In a window robot this piece closes two greased gear drives and an air duct, and carries the fan. Heights are from the glass; X runs along the body from its middle.

1. It lies on the chassis at Z 30.
2. At X ±74 it holds the upper bush of an upright shaft: 12 mm across, 7 long, flange 17 × 1.5 mm with flats 15 apart, lower face at Z 40.5. Side load about 45 N.
3. It covers a 48.4 mm gear round each shaft, and clamps a worm's two 9 × 4 mm bearings (axis 27 mm inboard, Z 30) and a 27.7 mm motor (21 mm inboard, Z 38). The motor's 6 mm pinion drives a 16 mm spur gear on the worm. The motor needs cooling air.
4. The fan's drum, 71 mm in bore, stands centrally at Z 31.8. The impeller's inlet lip, 25 to 27.4 mm across, turns at 24,000 rpm and ends at Z 29; little air may leak past it.
5. A circuit board lies above at Z 50.
6. Two chassis dowels, 2.8 mm across, place it. Ten 2.9 mm tapping screws go through it into the chassis, four of them through the drum's feet too. A tube of 2.5 mm bore takes the duct's pressure from it, and leads from the battery and the outer shell cross it.

50,000 a year, without hand fitting.

Bearings and motors lie in open half-seats, so one lid can clamp them all. I mould it in ABS, parted at the underside of its 1.8 mm plate.

A dome covers each gear and carries the upper bush in its crown, stiffened by low ribs. The seats for bearings and motors have 0.1 mm of play. Small ribs in the cover are crushed as the screws go down, which takes up the play without shims. They reach 0.15 mm into bearing and can. The two moulded half-seats can each be 0.05 mm off, so a rib that reached in by only 0.04 mm could stop 0.06 mm short and leave its bearing loose. At 0.15 mm, it still reaches in by 0.05 mm in the worst case.

A closed hump over the motor would keep its heat in. I leave the middle of the hump open, so that two straps hold the can and air reaches it between them.

Round the inlet, the impeller's lip runs in a trough with 0.35 mm on each side and 0.6 mm below. Leaking air has to turn twice through that gap. A low spigot centres the fan's drum with 0.1 mm of play all round, and three hollow posts hold the board at Z 50.

The model, in build123d:

```python
"""Inner cover."""

import math
from functools import cache
from build123d import *

WALL, THIN, DRAFT = 2, 1.8, 1
BOSS_D, PILOT_D, CLEAR_D = 6.2, 2.3, 3.2  # for 2.9 mm tapping screws
PRESS = 0.08
PITCH = 148
AXIS = PITCH / 2
WORM_X, WORM_Z, GEAR_W = 27, 30, 8
MOTOR_X, MOTOR_Z = 21, 38
WORM_END = -20
BEARING_OD = 9
BEARING_W = 4
TAIL_Y = -16
FRONT_Y = 13.5
SEAT_PLAY, CRUSH = 0.1, 0.15  # round bearings and motors; ribs in the cover take it up, and are drawn uncrushed, CRUSH deep in bearing and can
POCKET_R, TUNNEL_R, SPUR_ROOM_R, SPUR_ROOM = 25, 5.8, 8.7, (15.3, 21.2)
GEAR_HUB = (WORM_Z - GEAR_W / 2, 40)
JOURNAL_D = 8
BUSH_D = 12
BUSH_L = 7
FLANGE_FLATS = 15
FLANGE_T = 1.5
GEAR_GAP = 0.5
UPPER_BUSH = GEAR_HUB[1] + GEAR_GAP
CAN_D = 27.7
CAN_NOSE = 10
CAN_Y, CRADLES = 23.5, (28, 47)
COVER_Z, DECK, PAD_TOP, DOME_TOP, HUMP_END = WORM_Z, 31.8, 33.5, 45.3, 50
HUMP_VENT, HUMP_VENT_Z, DOME_VENT_D = (31, 44), 40, 6
DOME_VENTS = [(x, y) for x in (6.5, -6.5) for y in (18, -18)]
DRIVE_SCREWS = ((-1, 36), (-22.5, 22.5), (-22.5, -22.5))
FAN_SCREWS = ((31.5, 27.5), (-25.5, 33), (-31.5, -27.5), (25.5, -33))
DOWELS = ((32, 42), (-32, -42))
NIPPLE = (8, 41)
NIPPLE_H = 6.2
EYE_R = 12.5
SHROUD_Z = 32.7
EYE_LIP, EYE_LIP_Z, EYE_GAP = 1.2, 29, 0.35  # the shroud's lip, and its labyrinth in the cover
DRUM_R = 37.5
MAIN_Z = 50
MAIN_POSTS = ((93, 35.5), (93, -35.5), (116.5, 0))
LOOM_FORKS, LOOM_Y, LOOM_Z = (-13, 13), -44.5, 46  # guides of the battery's and the shell's leads
DRIVES = (Pos(-AXIS, 0), Pos(AXIS, 0) * Rot(0, 0, 180))
UP = (Align.CENTER, Align.CENTER, Align.MIN)
CUT = Mode.SUBTRACT
KEEP = Mode.INTERSECT


def tan(degrees):
    return math.tan(math.radians(degrees))


def both_drives(points):
    """Points of one drive, as points of the robot for both."""
    return [tuple((drive * Pos(*p)).position)[:2] for drive in DRIVES for p in points]


def disc(d, z0, z1, at=((0, 0),), mode=Mode.ADD):
    """Plain cylinders between two heights."""
    with Locations([(x, y, min(z0, z1)) for x, y in at]):
        Cylinder(d / 2, abs(z1 - z0), align=UP, mode=mode)


def peg(d, root, tip, at=((0, 0),), mode=Mode.ADD, draft=DRAFT):
    """Drafted posts or core pins, d across at the tip."""
    radii = (d / 2 + abs(tip - root) * tan(draft), d / 2)
    with Locations([(x, y, min(root, tip)) for x, y in at]):
        Cone(*(radii if tip > root else radii[::-1]), abs(tip - root), align=UP, mode=mode)


def pilot(mouth, floor, at):
    """Cored holes for the tapping screws."""
    peg(PILOT_D - 2 * abs(floor - mouth) * tan(0.6), mouth, floor, at, CUT, 0.6)


def drafted(sketch, root, tip, draft=DRAFT):
    """A prism with the sketch's size at its root, which narrows towards its tip."""
    solids = [Solid.extrude_taper(f if f.normal_at().Z > 0 else -f, (0, 0, abs(tip - root)), draft) for f in sketch.faces()]
    return Part([Pos(0, 0, root) * (s if tip > root else s.mirror(Plane.XY)) for s in solids])


def pad(length, width, x=0, y=0, corner=0):
    with BuildSketch() as sketch:
        with Locations((x, y)):
            RectangleRounded(length, width, corner) if corner else Rectangle(length, width)
    return sketch.sketch


def lathe(*points, mode=Mode.ADD):
    """Revolves a profile of (radius, z) about Z."""
    with BuildSketch(Plane.XZ) as profile:
        with BuildLine():
            Polyline(*points, close=True)
        make_face()
    revolve(profile.sketch, Axis.Z, mode=mode)


def along_y(d, y0, y1, axis=(WORM_X, WORM_Z), mode=Mode.ADD):
    """A cylinder on the worm's axis, or on one beside it."""
    with Locations(Pos(axis[0], (y0 + y1) / 2, axis[1]) * Rot(90, 0, 0)):
        Cylinder(d / 2, abs(y1 - y0), mode=mode)


def between(width, y0, y1, x=WORM_X):
    return pad(width, y1 - y0, x, (y0 + y1) / 2)


def bearing_ribs(root):
    """The ribs that carry the worm's bearings, half in the base and half in the cover; those at the tail take the thrust both ways."""
    width = 2 * TUNNEL_R + 1
    with BuildPart() as ribs:
        for y0, y1 in ((TAIL_Y - 3.6, TAIL_Y - 0.8), (TAIL_Y + 0.8, TAIL_Y + 3.6), (FRONT_Y - 1, SPUR_ROOM[0] + 0.1)):
            add(drafted(between(width, y0, y1), root, WORM_Z, 0.6))
        for y in (TAIL_Y, FRONT_Y):
            half = (BEARING_W + SEAT_PLAY) / 2
            along_y(BEARING_OD + SEAT_PLAY, y - half, y + half, (WORM_X, WORM_Z + SEAT_PLAY / 2), CUT)
            add(drafted(pad(BEARING_OD + 0.9, BEARING_W + 0.9, WORM_X, y), WORM_Z, WORM_Z + math.copysign(1, root - WORM_Z), 25), mode=CUT)  # lead-in
        along_y(BEARING_OD - 1.2, TAIL_Y - BEARING_W, TAIL_Y + BEARING_W, mode=CUT)
    return ribs.part


def nipple(z, at):
    """For a tube of 2.5 mm bore, on a wall whose top is at z."""
    peg(2.8, z, z + NIPPLE_H, [at], draft=3)
    peg(1.2, z - WALL, z + NIPPLE_H, [at], CUT)


def bush_lugs(root, foot):
    """Two lugs on a boss, beside the flats of the bush's flange, so that it can't turn in its seat."""
    with BuildPart() as lugs:
        add(drafted(pad(5, FLANGE_FLATS + 3.4), root, foot + 0.4))
        with Locations((0, 0, foot)):
            Box(6, FLANGE_FLATS + 0.3, FLANGE_T, align=UP, mode=CUT)
    return lugs.part


def vault(r, y0, y1, foot, axis=(WORM_X, WORM_Z)):
    """A drafted hood over the worm's axis, or over one beside it."""
    x, z = axis
    with BuildPart() as hood:
        with BuildSketch(Plane.XZ) as section:
            with BuildLine():
                wide, shoulder = r + (z - foot) * tan(DRAFT), r * math.sin(math.radians(DRAFT))
                narrow = r * math.cos(math.radians(DRAFT))
                Polyline((x - narrow, z + shoulder), (x - wide, foot), (x + wide, foot), (x + narrow, z + shoulder))
                ThreePointArc((x + narrow, z + shoulder), (x, z + r), (x - narrow, z + shoulder))
            make_face()
        extrude(section.sketch, 80, both=True)
        add(drafted(between(60, y0, y1, x), foot, z + r + 1), mode=KEEP)
    return hood.part


MOTOR_AXIS, HUMP_R = (MOTOR_X, MOTOR_Z), CAN_D / 2 + 0.4


def drive_hood(inset=0):
    """Dome, worm tunnel, spur gears' hoods and motor hump of one drive; with an inset, the room under them."""
    foot, wall = COVER_Z - bool(inset), THIN - inset
    with BuildPart() as hood:
        peg(2 * (POCKET_R + wall), foot, DOME_TOP - inset)
        fillet(hood.edges().filter_by(GeomType.CIRCLE).sort_by(Axis.Z)[-1], 2.8 - inset)
        add(vault(TUNNEL_R + wall, WORM_END - 1.1 - wall, SPUR_ROOM[0] + 1, foot))
        add(vault(SPUR_ROOM_R + wall, SPUR_ROOM[0] - wall, SPUR_ROOM[1] + wall, foot))
        add(vault(CAN_NOSE / 2 + 0.2 + wall, SPUR_ROOM[0] + 0.3 - wall, CAN_Y + 1, foot, MOTOR_AXIS))
        add(vault(HUMP_R + wall, CAN_Y - 0.5 - wall, HUMP_END + inset, foot, MOTOR_AXIS))
    return hood.part


def drive_room():
    with BuildPart() as room:
        add(drive_hood(THIN))
        with BuildPart(mode=CUT):
            add(bearing_ribs(WORM_Z + TUNNEL_R + 1))
            with Locations([(WORM_X, y, WORM_Z + BEARING_OD / 2 - CRUSH) for y in (TAIL_Y - 1.5, TAIL_Y + 1.5, FRONT_Y + 0.4)]):
                Box(0.8, 1, 0.5, align=UP)
            peg(2 * POCKET_R, COVER_Z, DOME_TOP, mode=CUT)
            peg(BUSH_D + 2 * THIN, DOME_TOP, UPPER_BUSH + FLANGE_T)
            add(bush_lugs(DOME_TOP, UPPER_BUSH))
        for y in CRADLES:
            with BuildPart(mode=CUT):
                add(drafted(pad(CAN_D + 4, 2.4, MOTOR_X, y), MOTOR_Z + CAN_D, COVER_Z - 1, 0.5))
                add(vault(CAN_D / 2 + SEAT_PLAY, CAN_Y, HUMP_END + 5, COVER_Z - 1, MOTOR_AXIS), mode=CUT)
                with Locations((MOTOR_X, y, MOTOR_Z + CAN_D / 2 - CRUSH)):
                    Box(0.8, 1.4, 0.5, align=UP)
    return room.part


def hump_vent():
    """Between its two straps the motor lies open to the fan's air."""
    with BuildPart() as vent:
        add(drafted(between(2 * (HUMP_R + THIN) + 3, *HUMP_VENT, MOTOR_X), MOTOR_Z + HUMP_R + THIN + 1, HUMP_VENT_Z, 3))
    return vent.part


COVER_OUTLINE = ((-41, -HUMP_END), (73, -HUMP_END), (80, -42), (98, -41), (102, -24), (122, -6), (122, 6), (102, 24), (98, 41), (44, 41), (38, HUMP_END),
                 (-73, HUMP_END), (-81, 39), (-101, 28), (-104, 0), (-101, -29), (-41, -29))


@cache
def make_inner_cover():
    with BuildPart() as cover:
        with BuildSketch(Plane.XY.offset(COVER_Z)) as plate:
            Polygon(*COVER_OUTLINE, align=None)
            fillet(plate.vertices(), 3)
        extrude(amount=THIN)
        axes = both_drives([(0, 0)])
        with Locations(*DRIVES):
            add(drive_hood())
        with BuildSketch(Plane.XY.offset(DOME_TOP)) as grid:
            with Locations(axes):
                with GridLocations(13, 0, 3, 1):
                    Rectangle(1.2, 40)
                with GridLocations(0, 13, 1, 3):
                    Rectangle(36, 1.2)
        extrude(grid.sketch, 1.2)
        peg(BUSH_D + 2 * THIN, DOME_TOP, MAIN_Z, axes)
        with Locations(*DRIVES):
            add(drive_room(), mode=CUT)
            add(hump_vent(), mode=CUT)
        disc(DOME_VENT_D, DOME_TOP - THIN, DOME_TOP, both_drives(DOME_VENTS), CUT)
        disc(BUSH_D - PRESS, UPPER_BUSH, UPPER_BUSH + BUSH_L + 0.2, axes, CUT)
        peg(BUSH_D - PRESS, UPPER_BUSH + FLANGE_T, UPPER_BUSH + FLANGE_T + 0.5, axes, CUT, 30)
        disc(JOURNAL_D + 1, UPPER_BUSH, MAIN_Z - THIN, axes, CUT)
        # The spigot for the fan housing, the inlet with the trough in which the shroud's lip runs, and the pressure tap
        spigot, inner, outer, floor = DRUM_R - WALL - SEAT_PLAY, EYE_R - EYE_GAP, EYE_R + EYE_LIP + EYE_GAP, EYE_LIP_Z - 0.6
        lathe((spigot - 1.2, DECK), (spigot, DECK), (spigot, DECK + 1), (spigot - 0.5, DECK + 1.5), (spigot - 1.2, DECK + 1.5))
        disc(2 * (outer + 1), COVER_Z, DECK, mode=CUT)
        lathe((inner - 1.2, SHROUD_Z), (inner, SHROUD_Z), (inner + 0.05, floor), (outer - 0.05, floor), (outer, DECK), (outer + 1.4, DECK),
              (outer + 1.35, floor - 1.3), (inner - 0.5, floor - 1.3), (inner - 1.1, floor - 0.4))
        nipple(DECK, NIPPLE)
        for x in LOOM_FORKS:
            add(drafted(pad(2.2, 9, x, LOOM_Y), DECK, LOOM_Z + 7) - drafted(pad(4, 4.8, x, LOOM_Y), LOOM_Z + 7, LOOM_Z - 0.8))
        # Screw pads, and hollow posts for the main board
        disc(BOSS_D, DECK, PAD_TOP, both_drives(DRIVE_SCREWS))
        peg(CLEAR_D, COVER_Z, PAD_TOP, [*both_drives(DRIVE_SCREWS), *FAN_SCREWS], CUT)
        disc(3.05, COVER_Z, DECK, DOWELS, CUT)
        peg(BOSS_D, DECK, MAIN_Z, MAIN_POSTS)
        pilot(MAIN_Z, MAIN_Z - 9, MAIN_POSTS)
        peg(3, COVER_Z, MAIN_Z - 10.5, MAIN_POSTS, CUT)
    return cover.part


result = make_inner_cover()
```
